A small worm gearmotor turns the goods door of an indoor robot through a toothed belt, and needs a mount on the aluminium head plate; 1,500 a year. With the motor's upright output shaft as datum and x along the gearbox, away from the motor can: the gearbox spans −31.5 to 14.5 mm in x and 16 mm each way in y, and is 25 mm high; its upper face has a 10 mm boss round the shaft and M3 threads at x −25 and 8, y ±9, and belongs 26 mm above the plate. The plate has M4 nuts at x −22 and 5, y ±33. The door's shaft stands at x 56.5, y 67.3; the belt pulls toward it with up to 100 N, 43 mm above the plate, and its centre distance must adjust by 1 mm each way.

The gearbox has its threads on top, beside the shaft, so it hangs under a small table. I bend that from 2 mm DC01 sheet, laser cut and zinc plated: a top, two legs and two feet, with four parallel bends.

The top's underside is 26 mm above the plate, which leaves 1 mm under the gearbox. The legs' inner faces are 38 mm apart, 3 mm clear on each side. An 11 mm hole passes the boss, and four 3.4 mm holes take the M3 screws.

The feet have slots that allow 2 mm each way along x. The belt runs at 50 degrees to them, so its centre distance changes by 2 × cos 50° = 1.3 mm each way.

Across the legs the belt pulls with 77 N. Even as two plain cantilevers loaded 43 mm up, each 48 × 2 mm leg sees 38 × 43 / 32 = 51 MPa, well within the steel.

The part in FreeCAD (millimetres):

```python
"""Motor bracket."""

import FreeCAD as App
import Part
from FreeCAD import Vector

RING_Z1 = 231
CLEAR = {3: 3.4, 4: 4.5, 5: 5.5, 6: 6.6}
DECK_TOP = RING_Z1
UPRIGHT_L = 314
TRAY_T = 3
SHELF_Z = DECK_TOP + UPRIGHT_L
SHELF_TOP = SHELF_Z + TRAY_T
HEAD_Z = SHELF_TOP + UPRIGHT_L
HEAD_TOP = HEAD_Z + TRAY_T
BRACKET_CORNER = 3
MOTOR_Z = 891
MOTOR_HOLES = [(x, y) for x in (-25, 8) for y in (-9, 9)]
MOTOR_FEET = [(x, y) for x in (-22, 5) for y in (-33, 33)]
MOTOR_BRACKET_T, MOTOR_BRACKET_SPAN, MOTOR_BRACKET_W, MOTOR_BRACKET_L = 2, 40, 84, 48
GEARBOX_X = -8.5

FOOT_Z = HEAD_TOP - MOTOR_Z
CUT_Z = FOOT_Z - 1
CUT_H = MOTOR_BRACKET_T + 1 - CUT_Z


def hole(x, y, d):
    """A round cutter through the whole bracket."""
    return Part.makeCylinder(d / 2, CUT_H, Vector(x, y, CUT_Z))


def slot(x, y, length, d):
    """A slot cutter along x, with its length between the arc centres."""
    a, r = length / 2, d / 2
    outline = Part.Wire([
        Part.LineSegment(Vector(-a, -r, 0), Vector(a, -r, 0)).toShape(),
        Part.Arc(Vector(a, -r, 0), Vector(a + r, 0, 0), Vector(a, r, 0)).toShape(),
        Part.LineSegment(Vector(a, r, 0), Vector(-a, r, 0)).toShape(),
        Part.Arc(Vector(-a, r, 0), Vector(-a - r, 0, 0), Vector(-a, -r, 0)).toShape(),
    ])
    return Part.Face(outline).extrude(Vector(0, 0, CUT_H)).translated(Vector(x, y, CUT_Z))


# section of the folded sheet (y, z), with sharp bends
y_in = (MOTOR_BRACKET_SPAN - MOTOR_BRACKET_T) / 2
y_out = (MOTOR_BRACKET_SPAN + MOTOR_BRACKET_T) / 2
y_end = MOTOR_BRACKET_W / 2
under = [(y_end, FOOT_Z), (y_in, FOOT_Z), (y_in, 0)]
over = [(y_end, FOOT_Z + MOTOR_BRACKET_T), (y_out, FOOT_Z + MOTOR_BRACKET_T), (y_out, MOTOR_BRACKET_T)]
section = under + [(-y, z) for y, z in under[::-1]] + [(-y, z) for y, z in over] + over[::-1]

x0 = GEARBOX_X - MOTOR_BRACKET_L / 2
points = [Vector(x0, y, z) for y, z in section]
bracket = Part.Face(Part.makePolygon(points + points[:1])).extrude(Vector(MOTOR_BRACKET_L, 0, 0))


def bends(shape, levels):
    """The sharp bend edges along x at the given heights."""
    return [
        e for e in shape.Edges
        if abs(e.Length - MOTOR_BRACKET_L) < 0.01
        and abs(e.CenterOfMass.y) < y_end - 0.01
        and any(abs(v.Z - z) < 0.01 for v in e.Vertexes[:1] for z in levels)
        and min(abs(abs(e.CenterOfMass.y) - y) for y in (y_in, y_out)) < 0.01
    ]


# inside radius of one thickness
bracket = bracket.makeFillet(MOTOR_BRACKET_T, bends(bracket, (0, FOOT_Z + MOTOR_BRACKET_T)))
bracket = bracket.makeFillet(2 * MOTOR_BRACKET_T, bends(bracket, (MOTOR_BRACKET_T, FOOT_Z)))

corners = [e for e in bracket.Edges if abs(e.Length - MOTOR_BRACKET_T) < 0.01]
bracket = bracket.makeFillet(BRACKET_CORNER, corners)

cutters = [hole(0, 0, 2 * 5.5)]
cutters += [hole(x, y, CLEAR[3]) for x, y in MOTOR_HOLES]
cutters += [slot(x, y, 4, CLEAR[4]) for x, y in MOTOR_FEET]  # slots, to tension the belt

result = bracket.cut(cutters)
Part.show(result)
```
